Two AA cells lie side by side in a plastic well and feed a small motor. At one end each cell needs its own contact, to which a lead is soldered. The same piece must suit a plus pole and a minus pole, which may be sunk and only 7 mm across.

Datum: the well's end wall and floor. The cell's axis is 7.15 mm above the floor, and its end is 4.5 mm from the wall. The cover is 15 mm above the floor. Rails 10 mm apart and 10.5 mm high leave a groove 0.6 mm deep against the wall. The groove has room for 7 mm on one side of the cell's axis and 7.75 mm on the other.

At the wall a slot, 1.0 x 4.3 mm, passes through the 2 mm floor. A ridge beside it stands 1.2 mm high behind the floor.

Press each cell with 2 to 10 N. No screws or glue. 60,000 a year.

One strip of 0.2 mm spring steel, nickel plated, does everything: it holds itself, presses the cell and takes the solder.

The back plate, 13 mm wide and 11.5 mm long, slides down behind the rails. Its 4 mm tag goes through the slot and folds over the ridge, which locks the contact and keeps the tag off the floor for soldering.

At the top the strip folds back into a leaf, 9.5 mm wide to pass between the rails. The leaf narrows to a 5 mm tongue, so it can enter a sunk 7 mm pole. Its crest touches the cell 6.7 mm above the floor, close to the axis. The curled tip sits just off the back plate and lands there if a cell is pushed too hard, before the leaf is overbent.

The inside bend radii are 1.2 mm in the leaf and 0.8 mm in the tag, at least four thicknesses. The shape is the loaded one; the leaf is formed further open. The force, an estimated 5.5 N, is to be tested.

CAD program (CadQuery, mm):

```python
"""Terminal, lying on its back: x is up from the well's floor, z out from its end wall, y across from the cell's axis."""

import math

import cadquery as cq

THIN = 2
STRIP_T, FOLD_R, FOLD_X, FOLD, LEAF_L = 0.2, 1.2, 13, 165, 6.5
TIP_BEND, TIP_L = 95, 2.5  # the tip lands on the back plate before the leaf yields
BACK_W, BACK_L, LEAF_W = 13, 11.5, 9.5
TONGUE_W, TONGUE_L = 5, 4  # the leaf's narrow end enters a sunk minus pole, 7 across in IEC 60086-2
TAG_W = 4
TAG_L = 9
TAG_R = 0.8
RIDGE_H = 1.2

neck_l = THIN + RIDGE_H - TAG_R


def polar(centre, distance, angle):
    """The point at a distance and an angle in degrees from a centre."""
    a = math.radians(angle)
    return (centre[0] + distance * math.cos(a), centre[1] + distance * math.sin(a))


back = (
    cq.Workplane("XY")
    .rect(BACK_L, BACK_W)
    .extrude(STRIP_T)
    .edges("|Z")
    .fillet(0.5)
    .translate((BACK_L / 2, 0, 0))
)

outer_r = FOLD_R + STRIP_T
across = FOLD - 90  # from the leaf's underside to its top
fold_c = (FOLD_X, outer_r)
leaf_c = polar(fold_c, LEAF_L - TONGUE_L, FOLD)
leaf = (
    cq.Workplane("XZ")
    .moveTo(BACK_L, 0)
    .lineTo(FOLD_X, 0)
    .threePointArc(polar(fold_c, outer_r, FOLD / 2 - 90), polar(fold_c, outer_r, across))
    .lineTo(*polar(leaf_c, outer_r, across))
    .lineTo(*polar(leaf_c, FOLD_R, across))
    .lineTo(*polar(fold_c, FOLD_R, across))
    .threePointArc(polar(fold_c, FOLD_R, FOLD / 2 - 90), (FOLD_X, STRIP_T))
    .lineTo(BACK_L, STRIP_T)
    .close()
    .extrude(LEAF_W / 2, both=True)
)

crest_c = polar(fold_c, LEAF_L, FOLD)
tip_c = polar(crest_c, TIP_L, FOLD + TIP_BEND)
crest_mid, crest_end = across + TIP_BEND / 2, across + TIP_BEND
tongue = (
    cq.Workplane("XZ")
    .moveTo(*polar(leaf_c, outer_r, across))
    .lineTo(*polar(crest_c, outer_r, across))
    .threePointArc(polar(crest_c, outer_r, crest_mid), polar(crest_c, outer_r, crest_end))
    .lineTo(*polar(tip_c, outer_r, crest_end))
    .lineTo(*polar(tip_c, FOLD_R, crest_end))
    .lineTo(*polar(crest_c, FOLD_R, crest_end))
    .threePointArc(polar(crest_c, FOLD_R, crest_mid), polar(crest_c, FOLD_R, across))
    .lineTo(*polar(leaf_c, FOLD_R, across))
    .close()
    .extrude(TONGUE_W / 2, both=True)
)

# the tag is folded flat behind the floor
tag_outer_r = TAG_R + STRIP_T
tag_c = (-neck_l, tag_outer_r)
tag_top = tag_outer_r + TAG_L - neck_l - math.pi / 2 * (TAG_R + STRIP_T / 2)
tag = (
    cq.Workplane("XZ")
    .moveTo(0, 0)
    .lineTo(-neck_l, 0)
    .threePointArc(polar(tag_c, tag_outer_r, 225), (-neck_l - tag_outer_r, tag_outer_r))
    .lineTo(-neck_l - tag_outer_r, tag_top)
    .lineTo(-neck_l - TAG_R, tag_top)
    .lineTo(-neck_l - TAG_R, tag_outer_r)
    .threePointArc(polar(tag_c, TAG_R, 225), (-neck_l, STRIP_T))
    .lineTo(0, STRIP_T)
    .close()
    .extrude(TAG_W / 2, both=True)
)

result = back.union(leaf).union(tongue).union(tag)
```
